Two hooks hang a spring unit on each side of a soft belt, and something must keep them from digging in or tilting. Take the middle between the hooks as the datum, with heights from the hip pivot. The hooks are 22 mm wide and sit 50° to either side on a curve of about 84 mm radius. Their inner legs reach from the belt's top down to 40.5 mm and bear on this part's inner face. At each step one hook is lifted and the other pressed down with up to 19 N. The part is sewn to the back of the belt's outer cloth, which spans at least the heights of 24 to 96 mm there. It sees sweat, rain and −10 to 45 °C. The yearly need is 40,000.

Both hooks should bear on one piece, so that a hook that tilts has to bend the sheet and not just the cloth. I use 1 mm polypropylene block copolymer: it can be stitched through, ignores sweat and bends with the belt. The homopolymer turns brittle near 0 °C and could crack along the stitches at −10 °C. The sheet is cut on a steel-rule die and curved warm to the 84 mm radius, so it doesn't try to open the belt flat.

The strip is about 183 mm long and ends nearly 7 mm beyond the outer edge of each hook, so no hook leg rides over its end. It stands from 32 to 94 mm high. That backs nearly the whole hook leg, with 8 mm to spare below, and stays inside the cloth at the top. Corners of 5 mm radius keep it from cutting through the cloth.

The model, in CadQuery:

```python
"""Belt stiffener. Sewn to the back of the outer cloth; it carries both hooks.
Z is the height above the hip pivot. The origin is on the axis of the curve; the middle between the hooks lies from there toward -Y."""

import math
import cadquery as cq

PLY_GAP = 0.05
PLATE_R = 95
PLATE_END_T = 4.5
HOOK_ANGLE = 50
HOOK_T = 1.5
WEBBING_T = 1.2
WEBBING_PLAY = 0.5
CLOTH_T, PAD_T, LINING_T = 0.8, 6, 0.5
BINDING_T = 0.5
STIFFENER_T, STIFFENER_Z, STIFFENER_CORNER, STIFFENER_PAST_HOOK = 1, (32, 94), 5, 8
HOOK_INSIDE_R = PLATE_R - PLATE_END_T - HOOK_T
SPARE_R = HOOK_INSIDE_R - WEBBING_PLAY - WEBBING_T / 2  # of the webbing's spare ends, its outer ply
WEBBING_R = SPARE_R - WEBBING_T - PLY_GAP
BAND_T = CLOTH_T + STIFFENER_T + PAD_T + LINING_T
BAND_R = WEBBING_R - WEBBING_T / 2 - BINDING_T - BAND_T / 2
CLOTH_R = BAND_R + (BAND_T - CLOTH_T) / 2
STIFFENER_R = CLOTH_R - (CLOTH_T + STIFFENER_T) / 2


def end_point(radius, side, tail=0):
    """The end of the arc on one side (-1 or 1), or the point that far along its straight tail."""
    angle = math.radians(HOOK_ANGLE + STIFFENER_PAST_HOOK)
    return (
        side * (radius * math.sin(angle) + tail * math.cos(angle)),
        -radius * math.cos(angle) + tail * math.sin(angle),
    )


low, high = STIFFENER_Z
tail = STIFFENER_CORNER + 1
outer_r = STIFFENER_R + STIFFENER_T / 2
inner_r = STIFFENER_R - STIFFENER_T / 2

result = (
    cq.Workplane("XY", origin=(0, 0, low))
    .moveTo(*end_point(outer_r, -1, tail))
    .lineTo(*end_point(outer_r, -1))
    .threePointArc((0, -outer_r), end_point(outer_r, 1))
    .lineTo(*end_point(outer_r, 1, tail))
    .lineTo(*end_point(inner_r, 1, tail))
    .lineTo(*end_point(inner_r, 1))
    .threePointArc((0, -inner_r), end_point(inner_r, -1))
    .lineTo(*end_point(inner_r, -1, tail))
    .close()
    .extrude(high - low)
    # rounded corners at the ends
    .edges()
    .filter(lambda e: abs(e.Length() - STIFFENER_T) < 0.01)
    .fillet(STIFFENER_CORNER)
)
```
